Compressed air swings this vane through 270 degrees and so turns a hollow steel shaft. The shaft has eight rounded teeth, 14 mm over the tips and 12.4 mm at the roots, with hollows cut to a 10 mm circle. One tooth points along the vane's middle. The chamber is 42 mm across and 15 mm wide, with 2.5 mm radii in its corners, and centred on the vane. A soft seal is moulded on afterwards: it needs 1.4 to 1.6 mm between the core and the chamber's floors and wall, a foot 3.4 mm wide along the blade's edge, and rings of 14.8 to 17.8 mm on the hub's ends. At each end of the swing, a fixed divider's side lies 31 degrees from the vane's middle. The divider's own seal slides on the vane's hub, which must be 18 mm across. The air's 8 bar gives 144 N at 15 mm radius and about 2.2 N m, reversing for 10 million cycles. Yearly need: 1,500.

The blade's root decides this part, since the air bends it to and fro. PA6-GF30 is stiff, moulds with the teeth in place and bonds to the seal. The blade is 4.5 mm thick, which also carries the seal's foot, and blends into the 18 mm hub with a 2.4 mm radius. Where the blend starts, 8 bar bends it with 673 N mm / 41 mm³ = 16 MPa. I estimate a local peak of 25 MPa, against about 30 for long life. That margin is small and must be tested.

The core reaches radius 19.4 and is 12.2 mm thick, which leaves the seal its room.

Two toothed core pins meet in the middle of the bore. It has 0.04 mm of play there and opens outward with the draft, so the teeth bear mostly near the middle. Their average pressure is only about 4 MPa. The gate is at the tip, which keeps the weld line away from the root.

The model, in build123d:

```python
"""Vane."""

import math
from build123d import *

PLAY = 0.04  # added to the bore's diameter, for a sliding fit on the shaft
FINE_DRAFT = 0.6
HUB_D = 18
CORE_W, CORE_R, CORE_CORNER, BLADE_T = 12.2, 19.4, 1.1, 4.5
BLADE_ROOT_R = 2.4  # the blade blends into the hub, where the air bends it to and fro
FLUTE_D, VANE_TEETH = 10, (14, 12.4, 8)  # tip and root diameters, and number


def flutes(root, count, play=0):
    """The hollows between the shaft's rounded teeth."""
    with BuildSketch() as hollows:
        with PolarLocations((root + FLUTE_D) / 2, count, 180 / count):
            Circle((FLUTE_D - play) / 2)
    return hollows.sketch


def toothed_bore(tip, root, count, play=PLAY):
    with BuildSketch() as bore:
        Circle((tip + play) / 2)
        add(flutes(root, count, play), mode=Mode.SUBTRACT)
    return bore.sketch


def blade(width, reach):
    """A strip from the axis along -y, that ends on an arc."""
    with BuildSketch() as strip:
        Rectangle(width, 2 * reach, align=(Align.CENTER, Align.MAX))
        Circle(reach, mode=Mode.INTERSECT)
    return strip.sketch


def outer_corners(edges):
    """Of the half core: the edge at the blade's tip that lies in the chamber's corner."""
    return edges.filter_by(lambda edge: abs(edge.center().Z) > CORE_W / 2 - 0.01 and abs(edge.center().Y) > CORE_R - 0.5)


bored = True

with BuildPart() as vane:
    with BuildSketch() as outline:
        Circle(HUB_D / 2)
        add(blade(BLADE_T, CORE_R))
        fillet(outline.vertices().filter_by(lambda v: abs(abs(v.X) - BLADE_T / 2) < 0.01 and v.Y > -HUB_D / 2), BLADE_ROOT_R)
    extrude(amount=CORE_W / 2, taper=FINE_DRAFT)
    fillet(outer_corners(vane.edges()), CORE_CORNER)
    mirror(about=Plane.XY)
    if bored:
        flare = PLAY + CORE_W * math.tan(math.radians(FINE_DRAFT))
        loft([Pos(0, 0, way * CORE_W / 2) * toothed_bore(*VANE_TEETH, flare if way else PLAY) for way in (-1, 0, 1)], ruled=True, mode=Mode.SUBTRACT)

result = vane.part
```
